- A load wheel of a rail robot turns on two 6001 bearings on a fixed 12 mm axle. This ring keeps their inner rings apart, and a second one keeps the outer bearing off the side plate.
- Both gaps are 2 mm. In the first, a rib in the wheel's hub holds the outer rings 2 mm apart; its bore is 24 mm.
- The inner rings measure 17.1 mm outside. The ring may touch nothing that turns.
- A screw in the axle clamps the whole stack with up to 6 kN.
- Damp coal dust; the stack is taken apart for service.
- Needed: 800 a year.

Only the 2 mm length is given by the gaps. The outside is 16 mm, so the ring stays within the 17.1 mm inner rings and cannot rub on seals or outer rings. The bore is 12.2 mm and slips over the 12 mm axle without a press.

That leaves a face of 84 mm², and 6 kN on it is 71 MPa, well below the yield of 304 stainless steel. A plastic ring would creep under this clamp and let the bearings loosen. Stainless also comes off again after months in the damp.

The ring is turned from bar and parted off to length, then tumbled to take off the burr. Both gaps are equal, so one piece serves both.

The part in CadQuery (millimetres):

```python
"""Wheel spacer."""

import cadquery as cq

SPACER_T = 2

outer = 16
inner = 12.2
height = SPACER_T

result = cq.Workplane("XY").circle(outer / 2).circle(inner / 2).extrude(height)
```
